Between the shaft of a flat servo motor and its magnet disc we need a hub that passes 55 N m at peak, reversing, and holds the disc true, since only 0.8 mm of air lies each side of it out to radius 82. Taking the shaft's collar face as zero, the shaft seat is 30.04 mm across with a key 8 mm wide standing 3 mm above it from 2 to 20 mm; the laminate disc lies from 7 to 13 mm, has a 44 mm bore, and is drilled on a 54 mm circle for eight M4 screws every 45° from the key and four 4 mm pins every 90° from 22.5°. A 1.9 mm clamp ring lies behind the disc. The stators leave a 68 mm opening, and the next bearing starts at 32.5 mm. Build rate is 600 a year.

Running true matters most: a flange face out by 0.02 mm at radius 32 is out by 0.05 at radius 82. So bore, pilot and disc face are turned in one chucking from C45 bar, and the bore is ground. No turning tool leaves a sharp corner between pilot and disc face: a 0.4 mm nose radius there would hold the disc's square edge nearly 0.3 mm off the face until the screws crush it, and not evenly. So the face has a groove 1 mm wide and 0.5 mm deep round the foot of the pilot, which takes that radius below the face, and the disc seats flat from radius 23 outward.

The 30 mm bore is pressed on the seat with 0.04 mm of interference, so reversing torque does not work the key loose. The keyway's roof lies 18.3 mm from the axis and leaves 3.2 mm of wall at its corners.

The flange is 64 mm across and 7 mm thick. That puts the disc in its place and gives the M4 threads their depth. The 43.96 mm pilot centres the disc and runs on to 22 mm for a longer grip on the shaft.

Four pins carry the torque: 55 / 0.027 / 4 = 510 N each, or 21 MPa on the 6 mm laminate. The screws only clamp.

The part in CadQuery (millimetres):

```python
"""Rotor hub."""

import math
import cadquery as cq

SEAM_X = 55
LEAD_IN, PLAY = 0.5, 0.04
SEAT_D = 30
DISC_T = 6
ROTOR_FLANGE_D, ROTOR_FLANGE_T, ROTOR_PILOT_D, ROTOR_HUB_L = 64, 7, 44, 22
RELIEF_W, RELIEF_DEPTH = 1, 0.5  # groove in the disc's seat, for the tool's radius at the foot of the pilot
ROTOR_SCREW_R = 27
ROTOR_SCREW_ANGLES = range(0, 360, 45)
ROTOR_PIN_D = 4
ROTOR_PIN_ANGLES = [a + ROTOR_SCREW_ANGLES.step / 2 for a in ROTOR_SCREW_ANGLES[::2]]
DISC_X = SEAM_X - DISC_T / 2
ROTOR_HUB_X = DISC_X - ROTOR_FLANGE_T
ROTOR_KEY = (ROTOR_HUB_X + ROTOR_HUB_L / 2, SEAT_D, 8, 7, 18, 4)


def spot(radius, angle):
    """A place on a circle; the angle counts from the top."""
    return (-radius * math.sin(math.radians(angle)), radius * math.cos(math.radians(angle)))


def spots(radius, angles):
    return [spot(radius, a) for a in angles]


def section(*corners):
    """Half section of a round piece, through corners (radius, z)."""
    return cq.Workplane("XZ").polyline(corners).close()


def keyway_top(key):
    """From the axis to the roof of the hub's keyway."""
    _, shaft, _, height, _, depth = key
    return shaft / 2 + height - depth + 0.3


bore, pilot, rim, c = SEAT_D / 2, (ROTOR_PILOT_D - PLAY) / 2, ROTOR_FLANGE_D / 2, LEAD_IN
hub = section((bore, c), (bore + c, 0), (rim - c, 0), (rim, c), (rim, ROTOR_FLANGE_T), (pilot + RELIEF_W, ROTOR_FLANGE_T),
              (pilot + RELIEF_W, ROTOR_FLANGE_T - RELIEF_DEPTH), (pilot, ROTOR_FLANGE_T - RELIEF_DEPTH), (pilot, ROTOR_HUB_L - c),
              (pilot - c, ROTOR_HUB_L), (bore + c, ROTOR_HUB_L), (bore, ROTOR_HUB_L - c)).revolve(360, (0, 0, 0), (0, 1, 0))
keyway = cq.Workplane("XY").box(ROTOR_KEY[2], keyway_top(ROTOR_KEY), ROTOR_HUB_L, centered=(True, False, False))
screw_holes = cq.Workplane("XY").pushPoints(spots(ROTOR_SCREW_R, ROTOR_SCREW_ANGLES)).circle(2).extrude(ROTOR_FLANGE_T)
pin_holes = cq.Workplane("XY").pushPoints(spots(ROTOR_SCREW_R, ROTOR_PIN_ANGLES)).circle(ROTOR_PIN_D / 2).extrude(ROTOR_FLANGE_T)

result = hub.cut(keyway).cut(screw_holes).cut(pin_holes)
```
